- Top of an outrunner motor's rotor. It links a steel magnet ring to the shaft and is the seat for a propeller.
- Datum: the motor's mounting face, z up, in mm.
- Shaft: 5.035 across where the cap sits, with a 7 collar below that ends at z = 14.6.
- Propeller: a 13.6 hub rests at z = 18.
- Ring: bore 25.3, narrowed to 24.7 from z = 14.3 to its top at z = 15.
- Fourteen magnets, 4.4 wide, are glued inside the ring with their tops at z = 12.75. They need even spacing.
- The stator stands still inside the magnets, 22 across and up to z = 12.7. Its coils reach z = 13.8 inside radius 10, and they need cooling air.
- Load: 0.2 N m at 31,000 rpm, 16 N of lift.
- 8,000 a year; low mass and good balance.

At this speed the cap must run true and weigh little, and it must not draw flux away from the ring. Aluminium 7075-T6 suits all three. Turning puts bore, rim and seat on one axis; the windows and notches are milled.

The 5 mm bore presses on the shaft up to its collar. The rim is 25.35 mm, a 0.05 mm press in the ring, and stops under the ring's lip, so lift cannot pull the cap out.

Six spokes 1.4 mm wide leave open windows for air. They deepen from 1.2 mm to 2.9 mm at the hub. Full torque puts 3 N on each at the outer end; over 5.5 mm that is about 17 MPa. The underside, at z = 14.6, clears the coils by 0.8 mm.

Fourteen notches, 4.5 mm wide, in the rim's lower edge leave lips that space the magnets. The propeller seat is 11 mm across.

The model, in CadQuery:

```python
"""Bell cap."""

import math
import cadquery as cq

STATOR_Z = 5.5
SHEET_T, SHEETS = 0.35, 20
STACK_H = SHEET_T * SHEETS
RING_PRESS = 0.05
BELL_D = 27.8
BELL_TOP = 15
BELL_WALL = 1.25  # it carries half a pole's flux without saturating
BELL_BORE = BELL_D - 2 * BELL_WALL
LIP_D = 24.7
LIP_Z = 14.3
MAGNETS = 14
MAGNET_W = 4.4
MAGNET_H = 7.5
MAGNET_Z = STATOR_Z + (STACK_H - MAGNET_H) / 2
NOTCH_W, NOTCH_TOP = MAGNET_W + 0.1, MAGNET_Z + MAGNET_H
CAP_Z, CAP_RIM_R, CAP_UNDER, SEAT_D, SEAT_Z = 12, 11.5, 14.6, 11, 18
SPOKES, SPOKE_W, WINDOW_R, WINDOW_CORNER = 6, 1.4, (5.8, 11.3), 1.1
SHAFT_D = 5


def cap_outside():
    """The bell cap's upper profile, from the propeller seat out to the rim."""
    rim, rebate = (BELL_BORE + RING_PRESS) / 2, LIP_D / 2 - 0.05
    return [(SEAT_D / 2, SEAT_Z), (SEAT_D / 2, SEAT_Z - 0.4), (rebate - 0.3, BELL_TOP), (rebate, BELL_TOP), (rebate, LIP_Z), (rim, LIP_Z), (rim, CAP_Z)]


def cap_inside():
    return [(CAP_RIM_R, CAP_Z), (CAP_RIM_R, CAP_UNDER - 1), (CAP_RIM_R - 1.5, CAP_UNDER), (SHAFT_D / 2, CAP_UNDER)]


def cap_window():
    """The window between two spokes that lies along +x."""
    (x0, y0), (x1, y1) = [
        (r * math.cos(a), r * math.sin(a))
        for r in WINDOW_R
        for a in [math.pi / SPOKES - math.asin(SPOKE_W / 2 / r)]
    ]
    return (
        cq.Workplane("XY")
        .moveTo(x0, -y0)
        .lineTo(x1, -y1)
        .threePointArc((WINDOW_R[1], 0), (x1, y1))
        .lineTo(x0, y0)
        .threePointArc((WINDOW_R[0], 0), (x0, -y0))
        .close()
        .extrude(SEAT_Z)
        .edges("|Z")
        .fillet(WINDOW_CORNER)
    )


cap = (
    cq.Workplane("XZ")
    .polyline([(SHAFT_D / 2, SEAT_Z)] + cap_outside() + cap_inside())
    .close()
    .revolve(360, (0, 0, 0), (0, 1, 0))
)

window = cap_window()
for spoke in range(SPOKES):
    cap = cap.cut(window.rotate((0, 0, 0), (0, 0, 1), spoke * 360 / SPOKES))

# notches leave a lip between each two magnets
notches = (
    cq.Workplane("XY")
    .polarArray(CAP_RIM_R + 0.5, 0, 360, MAGNETS)
    .rect(3, NOTCH_W)
    .extrude(NOTCH_TOP)
)

result = cap.cut(notches)
```
